A robot hand has an upper and a lower plate, 52 mm apart, with the fingers pivoting between them. Two upright parts, side by side, join the plates behind the fingers. Datum: x forward from the wrist's turning axis, z down from the upper plate's underside; mm.

- Upper plate: M3 screws come down at x = −13 and 11, in line with the part's middle.
- Lower plate: one M3 screw comes up at x = 10.
- The fingers' gears reach back to x = 28 just below the upper plate.
- Load on the pair: 30 N backward at the lower plate, and 100 N upward there when the hand is set down on the ground.
- Weight counts, as it hangs at the end of a long arm.
- Four a year, for use in dusty sand.

The backward push bends each part most at the upper plate: 15 N × 52 mm = 0.78 N m. So the outline is 38 mm wide at the top and runs down in a curve to a 14 mm foot. The front edge stays straight at x = 17, 11 mm clear of the gears.

I laser-cut it from 6 mm aluminium 6061. The thickness comes from the M3 threads in the edges, which keep 1.5 mm of wall on each side.

A window takes out weight. It leaves a front leg 8 mm wide. Even if that leg took all the bending, it would see 6 × 780 / (6 × 8²) = 12 MPa. The window starts 13 mm below the top and ends 11.6 mm above the foot, so the drilled holes, 8.5 and 8 mm deep, end in solid metal.

The model, in OpenSCAD:

```openscad
// Hand gusset. x forward from the wrist's turning axis, y up from the upper plate's underside, z through the thickness.

$fn = 96;
eps = 0.01;

PITCH = 0.5;  // M3
HAND_GAP = 52;
GUSSET_T = 6;
GUSSET_X = [-21, 17];
GUSSET_TOP_SCREWS = [-13, 11];
GUSSET_FOOT_SCREW = 10;

x0 = GUSSET_X[0];
x1 = GUSSET_X[1];


// Hole from the origin up along z, open at the bottom.
module drill(d, depth) {
    translate([0, 0, -eps])
        cylinder(d = d, h = depth + eps);
}

// Blind thread, with the core hole three pitches deeper.
module tap(m, depth) {
    drill(m, depth);
    drill(m - PITCH, depth + 3 * PITCH);
}

// A polygon with round corners.
module rounded(corners, r) {
    offset(r = r) offset(delta = -r) polygon(corners);
}

// Points between a and b on a clockwise arc of radius r, without its ends.
function arc(a, b, r, n = 48) =
    let (
        chord = b - a,
        l = norm(chord),
        centre = (a + b) / 2 + sqrt(r * r - l * l / 4) * [chord[1], -chord[0]] / l,
        start = atan2(a[1] - centre[1], a[0] - centre[0]),
        sweep = 2 * asin(l / 2 / r)
    )
    [for (i = [1 : n - 1])
        let (t = start - sweep * i / n)
        centre + r * [cos(t), sin(t)]];


difference() {
    linear_extrude(GUSSET_T)
        difference() {
            polygon(concat(
                [[x0, 0], [x1, 0], [x1, -HAND_GAP], [3, -HAND_GAP]],
                arc([3, -HAND_GAP], [x0, 0], 56)
            ));
            rounded([[-12, -13], [5, -41], [9, -39], [9, -13]], 2);
        }

    for (x = GUSSET_TOP_SCREWS)
        translate([x, 0, GUSSET_T / 2])
            rotate([90, 0, 0])
                tap(3, 7);

    translate([GUSSET_FOOT_SCREW, -HAND_GAP, GUSSET_T / 2])
        rotate([-90, 0, 0])
            tap(3, 6.5);
}
```
